The drone's petrol tank lies deep in the hub, and it is filled from on top. This part brings the opening up through the top plate. We build 12 aircraft a year.

Datum: the upper face of the top plate, on the filler's centre line, z up, mm. The plate is 2 thick and has a 43 hole, with two M4 threads opposite each other on a 56 circle.

Below, a rubber hose of 38 bore comes up from the tank. Its end is at z -86, and the tank's own neck, 34 inside, ends at z -112 in a mouth of 25. A worm clip 9 wide must find room on the joint.

Above, a cap with an M42 × 1.5 internal thread screws down 12 deep. Its flat rubber seal lies on this part's rim at z 26, and the cap's skirt ends at z 11.6.

A petrol nozzle of up to 25 must go in with air escaping round it. The load is a gloved hand on the cap, and sometimes a leaning nozzle.

Everything about this piece is round, so I turn it from 6061 bar, which petrol doesn't attack. The bore is 36 mm all the way: a 25 mm nozzle leaves more than 5 mm all round for the air. The tank's mouth doesn't: it is only 25 mm wide, 138 mm below the rim, and a 25 mm nozzle pushed down that far shuts it, so that petrol can spit back. Before this neck is made, the tank's mouth must be opened to 34 mm, the full inside of its neck, which leaves 4.5 mm all round.

The spigot is 40 mm across, so the 38 mm hose stretches over it and grips; a small chamfer starts it. It reaches down to z -108. That gives 22 mm inside the hose, enough for the clip, and stops 4 mm short of the tank's neck, so the two can't knock.

A 68 mm flange, 3 mm thick, sits on the top plate and takes the nozzle's weight there and not on the hose. It has two 4.5 mm holes for the screws.

Above it stands the M42 × 1.5 thread, 15 mm long. A relief 8 mm high lets the threading tool run out before the flange, and leaves a wall of 1.5 mm.

The model, in CadQuery:

```python
"""Filler neck."""

import cadquery as cq

CLEAR = {3: 3.4, 4: 4.5, 5: 5.5, 6: 6.6, 8: 8.5, 12: 13.5}
BLOCK_TOP = 82
TOP_T = 2  # the arms' lift squeezes the top plate as a ring, and it must not buckle
TOP_FACE = BLOCK_TOP + TOP_T
FILLER_D = 40
FILLER_BORE = 36
NECK_TOP = -28
FILLER_PCD = 56
FILLER_TOP = 110


def turned(*profile):
    """A solid of revolution about z from (radius, z) corners."""
    return cq.Workplane("XZ").polyline(profile).close().revolve(360, (0, 0), (0, 1))


FILLER_FOOT, FILLER_FLANGE = NECK_TOP + 4 - TOP_FACE, 3
FILLER_H = FILLER_TOP - TOP_FACE
FILLER_THREAD = FILLER_D + 2
FILLER_RELIEF = 8


def neck_profile():
    r, bore, flange, thread = FILLER_D / 2, FILLER_BORE / 2, FILLER_PCD / 2 + 6, FILLER_THREAD / 2
    return [(bore, FILLER_FOOT), (r - 1, FILLER_FOOT), (r, FILLER_FOOT + 1), (r, 0), (flange, 0), (flange, FILLER_FLANGE), (thread - 1.5, FILLER_FLANGE),
            (thread - 1.5, FILLER_FLANGE + FILLER_RELIEF), (thread, FILLER_FLANGE + FILLER_RELIEF), (thread, FILLER_H - 1), (thread - 1, FILLER_H), (bore, FILLER_H)]


holes = (
    cq.Workplane("XY")
    .polarArray(FILLER_PCD / 2, 135, 360, 2)
    .circle(CLEAR[4] / 2)
    .extrude(FILLER_FLANGE)
)
neck = turned(*neck_profile()).cut(holes)

result = neck
```
